Needed: the rotating top of a brushless outrunner, 2,000 a year at four to an aircraft. It joins shaft, magnet ring and propeller. Heights are from the motor's mounting face, in mm.

- Shaft: seat 5.525 across from 21 to 26, above a collar 7.6 across.
- Propeller: an 18 diameter plastic hub is clamped down at 27 and must not slip at 0.43 N m.
- Steel ring: 34.5 outside, 31.2 bore, top edge at 23.5, to be carried concentric.
- Fourteen magnets inside that ring, each 21 degrees wide, from radius 14.25 to 15.58, tops at 20.5. They need even spacing while their glue sets.
- Fixed stator inside: radius 14 up to 20, and its winding radius 13.1 up to 22.
- Cooling air must pass through. Without a propeller it turns at 24,750 rpm on the nominal 22.2 V.
- Outdoors, dry.

Concentricity comes first at 24,750 rpm, so I turn the bell from 7075-T6 and cut its bore and the ring's spigot in one chucking. The spigot is 31.26 mm across, a 0.06 mm press in the steel ring, and 3 mm long. The 5.5 mm bore is a press fit on the shaft.

Fourteen teeth reach 2 mm below the spigot. The notches between them are 21.4 degrees wide, so each magnet finds its place with 0.4 degrees of play. The spigot's 29 mm bore clears the stator by 0.5 mm all round.

Six spokes, 2.6 mm wide, join hub and rim and leave windows for air. They start at 23.5, 1.5 mm above the winding. At 0.43 N m each carries only about 5 N at the rim.

On top, a 15 mm seat has twelve radial grooves, 0.3 mm deep, whose edges bite into the propeller's plastic hub. The rim is chamfered.

The model, in FreeCAD:

```python
"""Bell."""

import math
import FreeCAD as App
import Part
from FreeCAD import Vector

MOTOR_D, MOTOR_H = 34.5, 27
STATOR_D = 28
STATOR_H = 12
STATOR_Z = 8
STATOR_TOP = STATOR_Z + STATOR_H
MAGNETS = 14
MAGNET_ARC = 21
COMB_H, MAGNET_PLAY = 2, 0.4                    # teeth of the bell space the magnets; the play is in degrees
RING_Z, RING_H = 6.5, 17
RING_BORE, SPIGOT_BORE = 31.2, 29               # the ring's wall carries the magnets' flux from pole to pole; the bell's spigot clears the stator
RING_TOP = RING_Z + RING_H
SPIGOT_H, RIM_BORE, RIM_TOP, RIM_CHAMFER = 3, 30, 26, 1.2
MAGNET_TOP = RING_TOP - SPIGOT_H
SPOKES, SPOKE_W, SPOKE_Z, WINDOW_R = 6, 2.6, 23.5, 1.7
WINDOW_Z = SPOKE_Z - 0.3                        # the windows end on the spigot, just under the spokes
SEAT_D, BELL_HUB_D, BELL_BORE = 15, 10, 5.5
SERRATIONS, SERRATION_W, SERRATION_DEPTH, SERRATION_FROM = 12, 1, 0.3, 4.5       # they bite the propeller's hub
COLLAR_H = 1
BELL_Z = STATOR_TOP + COLLAR_H
RING_TIGHT = 0.06


def on_arm(along, across=0, heading=45):
    """x and y of a point this far along a line from the centre, which lies at heading degrees from +x; across counts anticlockwise."""
    c, s = math.cos(math.radians(heading)), math.sin(math.radians(heading))
    return along * c - across * s, along * s + across * c


def section(points):
    """Half the section of a round piece, from (radius, z) points."""
    return Part.Face(Part.makePolygon([Vector(r, 0, z) for r, z in points + points[:1]]))


def prism(face, z, height):
    """A face in XY, raised to z and extruded upwards."""
    return face.translated(Vector(0, 0, z)).extrude(Vector(0, 0, height))


def around(shape, count, start=0):
    """Copies of a shape, evenly spaced about the z axis from start degrees."""
    return [shape.rotated(Vector(0, 0, 0), Vector(0, 0, 1), start + k * 360 / count) for k in range(count)]


def bell_section():
    r, spigot, lead, low = MOTOR_D / 2, (RING_BORE + RING_TIGHT) / 2, 0.3, MAGNET_TOP - COMB_H
    top = [(BELL_BORE / 2, MOTOR_H), (SEAT_D / 2, MOTOR_H), (RIM_BORE / 2, RIM_TOP), (r - RIM_CHAMFER, RIM_TOP), (r, RIM_TOP - RIM_CHAMFER)]
    side = [(r, RING_TOP), (spigot, RING_TOP), (spigot, low + lead), (spigot - lead, low)]
    under = [(SPIGOT_BORE / 2, low), (SPIGOT_BORE / 2, SPOKE_Z), (BELL_HUB_D / 2, SPOKE_Z), (BELL_HUB_D / 2, BELL_Z), (BELL_BORE / 2 + lead, BELL_Z), (BELL_BORE / 2, BELL_Z + lead)]
    return top + side + under


def bell_window():
    """The opening between two spokes, about +x."""
    inner, outer = SEAT_D / 2 + 0.2, RIM_BORE / 2 - 0.2

    def corner(r, centre_r, side):
        """Where a rounded corner meets the spoke, its middle, and where it meets the circle of radius r."""
        heading = side * 180 / SPOKES
        across = SPOKE_W / 2 + WINDOW_R
        along = math.sqrt(centre_r ** 2 - across ** 2)
        centre = Vector(*on_arm(along, -side * across, heading), 0)
        spoke = Vector(*on_arm(along, -side * SPOKE_W / 2, heading), 0)
        rim = centre * (r / centre_r)
        middle = centre + (spoke + rim - centre * 2).normalize() * WINDOW_R
        return spoke, middle, rim

    a = corner(inner, inner + WINDOW_R, -1)
    b = corner(outer, outer - WINDOW_R, -1)
    c = corner(outer, outer - WINDOW_R, 1)
    d = corner(inner, inner + WINDOW_R, 1)
    edges = [
        Part.Arc(a[2], a[1], a[0]),
        Part.LineSegment(a[0], b[0]),
        Part.Arc(b[0], b[1], b[2]),
        Part.Arc(b[2], Vector(outer, 0, 0), c[2]),
        Part.Arc(c[2], c[1], c[0]),
        Part.LineSegment(c[0], d[0]),
        Part.Arc(d[0], d[1], d[2]),
        Part.Arc(d[2], Vector(inner, 0, 0), a[2]),
    ]
    return Part.Face(Part.Wire([e.toShape() for e in edges]))


def magnet_notch():
    """The room for a magnet's end between two teeth of the bell, about +x."""
    half = (MAGNET_ARC + MAGNET_PLAY) / 2
    points = [Vector(*on_arm(r, 0, side * half), 0) for r, side in ((STATOR_D / 2, -1), (MOTOR_D / 2, -1), (MOTOR_D / 2, 1), (STATOR_D / 2, 1))]
    return Part.Face(Part.makePolygon(points + points[:1]))


def serration():
    """A groove along +x with a round inner end; its outer end runs out above the spokes."""
    start, end, half = SERRATION_FROM, SERRATION_FROM + 6, SERRATION_W / 2
    sides = Part.makePolygon([Vector(start, -half, 0), Vector(end, -half, 0), Vector(end, half, 0), Vector(start, half, 0)])
    tip = Part.Arc(Vector(start, half, 0), Vector(start - half, 0, 0), Vector(start, -half, 0)).toShape()
    return Part.Face(Part.Wire(sides.Edges + [tip]))


window, notch = bell_window(), magnet_notch()
bell = section(bell_section()).revolve(Vector(0, 0, 0), Vector(0, 0, 1), 360)
bell = bell.cut(around(prism(notch, MAGNET_TOP - COMB_H, COMB_H), MAGNETS, MAGNET_ARC / 2))
bell = bell.cut(around(prism(window, WINDOW_Z, MOTOR_H - WINDOW_Z), SPOKES))
bell = bell.cut(around(prism(serration(), MOTOR_H - SERRATION_DEPTH, SERRATION_DEPTH), SERRATIONS, 180 / SERRATIONS))

result = bell.removeSplitter()
Part.show(result)
```
